- Locks a folding drone arm straight by hand, with gloves on and no tools; stays on the arm when open.
- Datum: the 49 mm section of a cone at the hinge's foot; distances run outward along the arm.
- The hinge's two halves together form a right-hand thread, 46.5 mm outside, 43.5 mm core, 6 mm lead, flanks 60° apart. One half's thread ends at 30 mm and its nose at 38 mm; the other's thread runs on to 50 mm.
- The cone narrows outward, 20° to the axis, and both halves share it.
- Behind the thread: a 39.4 mm barrel, ending at 56 mm, then a 35 mm tube.
- To free the hinge, the sleeve must draw back beyond the 38 mm nose.
- Load: 147 N of rotor lift 421 mm out, 62 N m of bending.
- Dust, spray, 0 to 45 °C; opened daily.
- 18,000 a year.

The sleeve has to clamp two half-threads into one stiff joint. A thread alone needs play to run by hand, here 0.5 mm on the diameter, and the arm would rattle by that much. So the mouth has a 20° cone, which first leads the nose in and at the last turn wedges both halves together.

Seven turns of 6 mm draw it back 42 mm, 4 mm clear of the nose. The inner thread ends at 41 mm in a relief, beyond the nose, where the sleeve has no bending to pass on.

Glass-filled nylon is light and stiff, and doesn't corrode. The body is injection moulded, 59 mm long and 54 mm across, with at least 2 mm of wall between thread and flutes. Thirty flutes and a 56 mm collar give a glove its hold. The thread and its relief are turned afterwards, which saves an unscrewing or collapsing core. At the back, the bore narrows to 35.3 mm and guides the sleeve on the tube.

CAD program (CadQuery, mm):

```python
"""Lock sleeve. z = 0 at the mouth, which lies on the datum when locked; BARREL_TO and THREAD_FROM count from the hinge's pin, 12 mm before the datum."""

import math
import cadquery as cq

OUTER_D = 35
BARREL_D = 39.4
BARREL_TO = 68
THREAD_D, THREAD_CORE, THREAD_LEAD, THREAD_FROM = 46.5, 43.5, 6, 12
THREAD_PLAY, THREAD_TIP = 0.5, 2.4
CONE_R, CONE_SLOPE = 24.5, math.tan(math.radians(20))  # the sleeve's mouth leads the nose in, then wedges both halves together
SLEEVE_D = 54
SLEEVE_L = 59
SLEEVE_FLUTES = 30
SLEEVE_RELIEF, SLEEVE_DEPTH, SLEEVE_COLLAR = (41, 50.5), BARREL_TO - THREAD_FROM + 0.6, (56, 4)


def thread_groove(tip_r, open_r, tip):
    """One right-hand turn about Z of a groove with 60 degrees between its flanks."""
    wide = tip + 2 * abs(open_r - tip_r) * math.tan(math.radians(30))
    helix = cq.Wire.makeHelix(THREAD_LEAD, THREAD_LEAD, tip_r)
    return (
        cq.Workplane("XZ")
        .polyline([(tip_r, -tip / 2), (open_r, -wide / 2), (open_r, wide / 2), (tip_r, tip / 2)])
        .close()
        .sweep(helix, isFrenet=True)
    )


def sleeve_blank(bore):
    """The sleeve before its thread is cut; bore lists (radius, z) from the mouth to the shoulder."""
    collar, band = SLEEVE_COLLAR
    sleeve = (
        cq.Workplane("XZ")
        .polyline([
            (collar / 2, 0), (collar / 2, band - 1), (SLEEVE_D / 2, band), (SLEEVE_D / 2 - 0.6, 45),
            (SLEEVE_D / 2 - 1.8, 51), (22.5, SLEEVE_L), (OUTER_D / 2 + 0.3, SLEEVE_L),
            (OUTER_D / 2 + 0.15, SLEEVE_DEPTH), *reversed(bore),
        ])
        .close()
        .revolve(360, (0, 0, 0), (0, 1, 0))
    )
    flute = (
        cq.Workplane("XY", origin=(SLEEVE_D / 2 - 1 + 3 / 2, 0, band + 1))
        .rect(3, 2)
        .workplane(offset=52 - (band + 1))
        .center(-0.6, 0)
        .rect(3, 3)
        .loft()
    )
    for i in range(SLEEVE_FLUTES):
        sleeve = sleeve.cut(flute.rotate((0, 0, 0), (0, 0, 1), i * 360 / SLEEVE_FLUTES))
    return sleeve


SLEEVE_BACK = [(BARREL_D / 2 + 0.7, SLEEVE_RELIEF[1]), (BARREL_D / 2 + 0.6, SLEEVE_DEPTH)]
CONE_L = (CONE_R - (THREAD_CORE + THREAD_PLAY) / 2) / CONE_SLOPE

minor, major = (THREAD_CORE + THREAD_PLAY) / 2, (THREAD_D + THREAD_PLAY) / 2
sleeve = sleeve_blank([(CONE_R, 0), (minor, CONE_L), (minor, SLEEVE_RELIEF[0]), (major + 0.1, SLEEVE_RELIEF[0]), (major + 0.1, SLEEVE_RELIEF[1]), *SLEEVE_BACK])
groove = thread_groove(major, minor - 0.3, THREAD_TIP)
for turn in range(-2, 7):
    sleeve = sleeve.cut(groove.translate((0, 0, (turn + 0.5) * THREAD_LEAD)))

result = sleeve
```
